Three V-belts on an engine pulley act as a clutch: slackened, they must come off the turning pulley instead of dragging. This part holds the slack belts' backs so that the slack lifts them out of the grooves.

Datum: crankshaft axis (forward, up), and outward from the belts' inner edge.
- The belts span 0 to 55 mm outward; the pulley ends at 59 mm and a guard sheet begins at 103 mm.
- Tight belts run with their backs at 66 mm radius. Below, they leave the pulley at the point 56 degrees under the forward horizontal; the upper run climbs forward at 7.8 degrees.
- Tight belts must not touch the part.
- A flat upright holder plate faces the pulley at 91 mm outward. The middle of its top edge is 45 mm ahead of the axis and 3 mm below it.
- Slack belts press with about 20 N at each point.
- Heat and dust; 300 a year.

Slack shows at two places: under the pulley and on the upper run. So the part has two pins, at (23, -68.5) and (70, 82), each 3 mm clear of the tight belts' backs.

One 6 mm S235 rod makes both. It is bent twice into a U with 9 mm bends on its centre line. The pins reach across all three belts and end 2 mm past the innermost. The rod's middle stretch stands 26 mm outside the pulley's face and lies flat against the holder plate, where it can be welded.

The belts push about 60 mm from a pin's root. At 20 N that makes 57 MPa there. The upper pin is the softer one, since its rod stands free for about 90 mm above the holder plate. Its tip gives by roughly 1 mm, away from the belts. The round rod has no edge to cut the belts' backs.

CAD program (build123d, mm):

```python
"""Belt keeper. x runs outward, y forward, z up; the brief's datum (crankshaft axis, belts' inner edge) lies at x = 125, y = 620, z = 443."""

from build123d import *

GROOVE_PITCH, GROOVE_EDGE = 19, 12.5
PULLEY_NOSE = 6
PULLEY_W = 2 * GROOVE_EDGE + 2 * GROOVE_PITCH
UCF_H = 40
UPRIGHT_X = 230
PULLEY_X = UPRIGHT_X - UCF_H - PULLEY_NOSE - PULLEY_W  # 4 mm inward of the belts' inner edge
KEEPER_D, KEEPER_R, KEEPER_X, KEEPER_PINS = 6, 9, 213, [(643, 374.5), (690, 525)]
KEEPER_PATH = [(x, *KEEPER_PINS[pin]) for x, pin in ((PULLEY_X + 2, 0), (KEEPER_X, 0), (KEEPER_X, 1), (PULLEY_X + 2, 1))]
points = KEEPER_PATH
d = KEEPER_D
wall = 0
radius = KEEPER_R

with BuildPart() as part:
    with BuildLine() as path:
        FilletPolyline(*points, radius=radius)
    with BuildSketch(Plane(points[0], z_dir=Vector(points[1]) - Vector(points[0]))):
        Circle(d / 2)
        if wall:
            Circle(d / 2 - wall, mode=Mode.SUBTRACT)
    sweep(path=path.wire())

result = part.part
```
